A stainless sealing strip, 62 mm wide and 0.1 mm thick, is lifted over a moving slider and laid down again by rollers that run dry in a cleanroom at a strip speed of 1 m/s. Each roller turns on two 683 bearings (3 × 7 × 3 mm) that slip on fixed pins, whose shoulders face each other 64.2 mm apart; its axis lies 5.6 mm above the plane where the strip rests and 7.4 mm below a cover. We need 1,600 a year.

The roller must carry the strip's full width without grease and without scratching it. Acetal does both, and ground rod already has the finished outside, so only the ends and bores are turned.

At 10 mm diameter the roller stays 0.6 mm above the strip's resting plane, so one size serves for lifting and for pressing down. It turns at about 1,900 rpm at full speed.

The length is 63.5 mm: wider than the strip, with 0.7 mm of end play between the shoulders for width tolerance and for the acetal's growth when warm.

Each end has a seat 6.92 mm across and 3 mm deep, into which the bearing is pressed flush. That leaves a 1.5 mm wall. A 5 mm bore runs through, so the 7 mm bearings stop on a step and the pins' noses stay clear.

The model, in FreeCAD:

```python
"""Roller."""

import FreeCAD as App
import Part
from FreeCAD import Vector

UP = Vector(0, 0, 1)
DOWN = Vector(0, 0, -1)
ROLLER_D = 10
ROLLER_L = 63.5
ROLLER_BEARING = (3, 7, 3)


def disc(d, length):
    return Part.makeCylinder(d / 2, length, Vector(0, 0, -length / 2))


def bore(shape, way, point, d, depth, lead):
    """Hole into a face that looks along way, with a lead-in chamfer."""
    inward = way * -1
    shape = shape.cut(Part.makeCylinder(d / 2, depth, point, inward))
    return shape.cut(Part.makeCone(d / 2 + lead, d / 2, lead, point, inward))


part = disc(ROLLER_D, ROLLER_L).cut(disc(ROLLER_BEARING[0] + 2, ROLLER_L))
for way in (UP, DOWN):
    part = bore(part, way, way * (ROLLER_L / 2), ROLLER_BEARING[1] - 0.08, ROLLER_BEARING[2], 0.3)  # 683, pressed in

result = part.removeSplitter()
Part.show(result)
```
